At the bottom of a two-arm robot hangs the piece that carries the gripper. Datum: midway between the two main pivots, x across, z up, y square to the working plane.
- Main pivots: 17 mm shafts along y at x = ±25, z = 0. Their nuts clamp the piece between faces at y = ±32 with 14 kN.
- Levelling rods: eyes of 12 mm bore, rings 16 mm wide, heads 31 mm, centred on y = 0 at x = ±77, z = -30. They swing from 10° inward of upright to 70° outward. Each eye's pin sits in two 16 mm sleeves. The front one has a 20 mm flange that bears 18 mm from y = 0; at the rear a 20 mm washer lies 19.5 mm from it.
- Tool face, facing down: ISO 9409-1-50-4-M6 with a 31.5 mm recess, a 6 mm dowel hole and a G1/8 vacuum port.

It bears 240 N downward and 200 N along y, and is accelerated at 3 g, so every gram counts. 100 a year.

All pivots and the tool face must be true to each other, so I mill one block of 7075. It is 183 mm long and 59 mm high, with the tool face 44 mm below the main pivots.

The middle is 64 mm wide, as the shafts need, and hollowed from above by a 68 x 44 mm pocket. That leaves 10 mm side walls. The pocket ends 9 mm beyond each shaft axis, so the end walls brace the side walls next to the 14 kN of the nuts. The floor is 16 mm, since the M6 holes are drilled 13 mm deep and must not break into the pocket.

Outside the middle the piece drops to z = -11 and tapers to 38 mm. Each end is slotted 20 mm wide and open outward, so that the rod can swing. The ears beside the slot are 8 mm thick between the slot and the spot faces at y = ±18. Tumbling and anodising finish it.

The part in CadQuery (millimetres):

```python
"""Platform."""

import cadquery as cq

lower_pivot = (52, -30)  # levelling rod's pivot: outward and up, from the main pivot
platform_pivot_x = 25
LEFT, RIGHT = SIDES = (-1, 1)
pitch = {3: 0.5, 4: 0.7, 5: 0.8, 6: 1, 8: 1.25, 10: 1.5, 12: 1.75, 14: 2, 16: 2}
tap_drill = {3: 2.5, 4: 3.3, 5: 4.2, 6: 5, 8: 6.8, 12: 10.2}
lead_in = 0.5
bearing_bore = 17
arm_width = 64
platform_length, platform_middle = 183, 80
platform_top, platform_step, platform_bottom, platform_fillet = 15, -11, -44, 15
spot_d, ear_chamfer = 26, (12, 8)
platform_end_width, spot_w = 38, 18
slot_width, slot_x, slot_corner = 20, 58, 6.5
platform_pocket, platform_pocket_r, platform_floor = (68, 44), 9, 16
sleeve_d = 16
tool_circle, tool_recess_d, tool_recess_depth, tool_dowel = 50, 31.5, 6, 6  # ISO 9409-1-50-4-M6
tool_thread_depth, tool_dowel_depth = 10, 8
port_d = 9.728

outer_pivot = (platform_pivot_x + lower_pivot[0], lower_pivot[1])
platform_height = platform_top - platform_bottom


def drill_depth(size, depth):
    return depth + 3 * pitch[size]


def facing(origin, out):
    return cq.Workplane(cq.Plane(origin=origin, xDir=(1, 0, 0), normal=out))


def platform_plan():
    half = [(platform_middle / 2, -arm_width / 2), (platform_length / 2, -platform_end_width / 2), (platform_length / 2, platform_end_width / 2), (platform_middle / 2, arm_width / 2)]
    return half + [(-x, -y) for x, y in half]


def platform_shoulder(side):
    """What is cut away beside the raised middle, and over the ear's corner."""
    (run, drop), end, high = ear_chamfer, platform_length / 2, platform_top + 1
    return (
        cq.Workplane("XZ")
        .moveTo(side * platform_middle / 2, high)
        .lineTo(side * platform_middle / 2, platform_step + platform_fillet)
        .tangentArcPoint((side * platform_fillet, -platform_fillet))
        .lineTo(side * (end - run), platform_step)
        .lineTo(side * (end + 2 * run), platform_step - 3 * drop)
        .lineTo(side * (end + 2 * run), high)
        .close()
        .extrude(arm_width, both=True)
    )


def platform_slot(side):
    slot_end = platform_length / 2 + slot_corner + 1
    return (
        cq.Workplane("XY", origin=(side * (slot_x + slot_end) / 2, 0, platform_bottom))
        .rect(slot_end - slot_x, slot_width)
        .extrude(platform_height)
        .edges("|Z")
        .fillet(slot_corner)
    )


def platform_hollow():
    return (
        cq.Workplane("XY", origin=(0, 0, platform_bottom + platform_floor))
        .rect(*platform_pocket)
        .extrude(platform_height)
        .edges("|Z")
        .fillet(platform_pocket_r)
    )


def spot_face(side, way):
    """The seat of an outer pivot's flanged sleeve, open to the underside."""
    return (
        cq.Workplane("XZ", origin=(0, way * spot_w, 0))
        .pushPoints([(side * outer_pivot[0], outer_pivot[1] - spot_d / 2)])
        .slot2D(2 * spot_d, spot_d, 90)
        .extrude(-way * arm_width)
    )


platform = (
    cq.Workplane("XY", origin=(0, 0, platform_bottom))
    .polyline(platform_plan())
    .close()
    .extrude(platform_height)
    .cut(platform_hollow())
)

for side in SIDES:
    platform = platform.cut(platform_shoulder(side)).cut(platform_slot(side))
    for way in SIDES:
        platform = (
            platform.cut(spot_face(side, way))
            .copyWorkplane(facing((side * platform_pivot_x, way * arm_width / 2, 0), (0, way, 0)))
            .pushPoints([(0, 0)])
            .cskHole(bearing_bore, bearing_bore + 2 * lead_in, 90, arm_width / 2)
            .copyWorkplane(facing((side * outer_pivot[0], way * spot_w, outer_pivot[1]), (0, way, 0)))
            .pushPoints([(0, 0)])
            .cskHole(sleeve_d, sleeve_d + 2 * lead_in, 90, spot_w)
        )

underside = facing((0, 0, platform_bottom), (0, 0, -1))
platform = (
    platform.copyWorkplane(underside)
    .pushPoints([(0, 0)])
    .cboreHole(port_d, tool_recess_d, tool_recess_depth, platform_floor)
    .edges(cq.selectors.NearestToPointSelector((0, 0, platform_bottom)))
    .chamfer(lead_in)
)
platform = (
    platform.copyWorkplane(underside)
    .polarArray(tool_circle / 2, 45, 360, 4)
    .cboreHole(tap_drill[6], 6, tool_thread_depth, drill_depth(6, tool_thread_depth))
)
platform = (
    platform.copyWorkplane(underside)
    .pushPoints([(tool_circle / 2, 0)])
    .hole(tool_dowel, tool_dowel_depth)
)

result = platform
```
